Cover the sensor board on the back of a robot's motor against dust and fingers. The datum is the seat on the motor's plastic base, with the motor below.
- The base is 36.5 mm across, with a spigot 33.5 mm across and 1.5 mm high above the seat. Outside the spigot, from about 205 to 335 degrees, a lip rises 2.5 mm above the seat.
- The board, 33 mm across, lies at 1.5 to 3.1 mm. A 12 mm magnet spins above it up to 7.9 mm.
- Two sockets stand on the board at 225 and 315 degrees, 14.1 and 12 mm from the axis. Their plugs enter from above and must stay accessible with the cover on.
- At 0 and 180 degrees the base has 5.4 mm wide slots, from radius 16.35 to 17.55 mm, with catch ledges 3.1 mm below the seat and, under each ledge, a window 1.4 mm high that opens through the rim. At 30 and 150 degrees its rim has notches 5.4 mm wide, outside radius 16.75 mm.
- The chassis centre is 30 mm above the seat.
- It must come off without screws. 4,000 a year.

No screws and repeated opening mean snap hooks, and PA6 bends well enough for them. Two hooks, 5 mm wide and 0.6 mm thick, reach through the slots and catch under the ledges. They grip by 0.3 mm over a length of 3.3 mm, which strains them 1.5 × 0.6 × 0.3 / 3.3² = 2.5% as they pass. Two slides in the mould form them. To take the cover off, a small screwdriver presses each hook in by 0.3 mm through its window; the slot leaves it 0.5 mm of room.

Two 5 mm tabs enter the notches at 30 and 150 degrees, so the cover fits only one way round. One notch runs its full height over both sockets, which lets it pass them and the base's lip, and leaves the plugs free. Some dust can enter round the sockets, which I accept.

The notch spans about 130 degrees of the side wall. Left open between the sockets, it has a gap some 15 mm wide at the board's rim, which lets in a 12 mm finger. So a strip of side and end wall crosses it at 270 degrees, 5 mm wide at its lower edge, which lies 3 mm above the seat and clears the lip by 0.5 mm. That leaves gaps of about 9 mm at most beside the sockets. A fingertip still touches the outer 1.7 mm of the board in front of the socket at 315 degrees, which I accept.

The cover is 13 mm high with a 1.5 mm end wall, so 11.5 mm inside clears the magnet by 3.6 mm. The bore fits the spigot with 0.1 mm all round. Above that it has 3 degrees of draft, because the mould's halves shut on each other there to form the notch. It still clears the board by 0.27 mm.

The model, in build123d:

```python
"""Encoder cap. Its mouth is z = 0. The notch runs right through, so that the cap passes the sockets and lets their plugs in."""

import math
from build123d import *

DRAFT = 1
SHUT_OFF = 3  # the draft of faces along which a mould's halves shut on each other
CAP_D, CAP_L, CAP_WALL, CAP_TAB_W, CAP_TAB_L = 36.5, 13, 1.5, 5, 4.2
CAP_TABS, CAP_HOOKS = (30, 150), (0, 180)
CAP_NOTCH = [(-20, -25), (-20, -11), (-10.5, -2), (-2, -10.3), (2, -10.3), (10.5, -2), (20, -11), (20, -25)]
CAP_STRIP_W, CAP_STRIP_Z = 5, 3  # keeps fingers out between the sockets; its lower edge clears the base's lip
CAP_PLAY = 0.1
WINDOW_H = 1.4
HOOK_T, HOOK_GRIP, HOOK_PLAY = 0.6, 0.3, 0.2  # the cap's hooks catch in the base's windows from within, at 2.5% of strain
BASE_L = 4.5
BASE_SPIGOT = 1.5
BASE_SPIGOT_D = CAP_D - 2 * CAP_WALL
CAP_BORE_R = BASE_SPIGOT_D / 2 + CAP_PLAY
HOOK_CATCH_Z = WINDOW_H - HOOK_PLAY - BASE_L


def slope(degrees):
    return math.tan(math.radians(degrees))


def turned(*points):
    """The half section of a round piece about z, from (radius, z) points."""
    with BuildSketch(Plane.XZ, mode=Mode.PRIVATE) as section:
        Polygon(*points, align=None)
    return section.sketch


def rim_places(angles, width):
    with BuildSketch(mode=Mode.PRIVATE) as places:
        with Locations(*[Rot(0, 0, a) * Pos(CAP_D / 2, 0) for a in angles]):
            Rectangle(4 * CAP_WALL, width)
    return places.sketch


def cap_notch():
    with BuildSketch(mode=Mode.PRIVATE) as notch:
        Polygon(*CAP_NOTCH[::-1], align=None)
        fillet(notch.vertices(), 1)
    return notch.sketch


def cap_opening():
    """The notch at its full height, less the strip that crosses it between the sockets."""
    with BuildPart(mode=Mode.PRIVATE) as opening:
        with BuildSketch(Plane.XY.offset(CAP_L)):
            add(cap_notch())
        extrude(amount=-CAP_L, taper=DRAFT)
        with BuildSketch(Plane.XY.offset(CAP_STRIP_Z)):
            Rectangle(CAP_STRIP_W, CAP_D, align=(Align.CENTER, Align.MAX))
        extrude(amount=CAP_L, taper=DRAFT, mode=Mode.SUBTRACT)
    return opening.part


def cap_room():
    r, depth = CAP_BORE_R, CAP_L - CAP_WALL
    with BuildPart(mode=Mode.PRIVATE) as room:
        revolve(turned((0, 0), (r, 0), (r, BASE_SPIGOT), (r - (depth - BASE_SPIGOT) * slope(SHUT_OFF), depth), (0, depth)), Axis.Z)
    return room.part


def cap_hooks():
    """Each has a 30 degree lead-in."""
    leg, barb = CAP_BORE_R + HOOK_T, CAP_PLAY + HOOK_GRIP
    with BuildPart(mode=Mode.PRIVATE) as hooks:
        revolve(turned((CAP_BORE_R, 0), (CAP_BORE_R, -CAP_TAB_L), (leg, -CAP_TAB_L), (leg + barb, barb / slope(30) - CAP_TAB_L),
                       (leg + barb, HOOK_CATCH_Z), (leg, HOOK_CATCH_Z), (leg, 0)), Axis.Z)
        extrude(rim_places(CAP_HOOKS, CAP_TAB_W), amount=-CAP_TAB_L, mode=Mode.INTERSECT)
    return hooks.part


with BuildPart() as cap:
    with BuildSketch():
        Circle(CAP_D / 2)
    extrude(amount=CAP_L, taper=DRAFT)
    fillet(cap.edges().sort_by(Axis.Z)[-1], 0.7)
    add(cap_room(), mode=Mode.SUBTRACT)
    add(cap_hooks())
    with BuildSketch():  # tabs that clock it
        add(rim_places(CAP_TABS, CAP_TAB_W))
        Circle(CAP_D / 2, mode=Mode.INTERSECT)
        Circle(CAP_BORE_R, mode=Mode.SUBTRACT)
    extrude(amount=-CAP_TAB_L)
    add(cap_opening(), mode=Mode.SUBTRACT)

result = cap.part
```
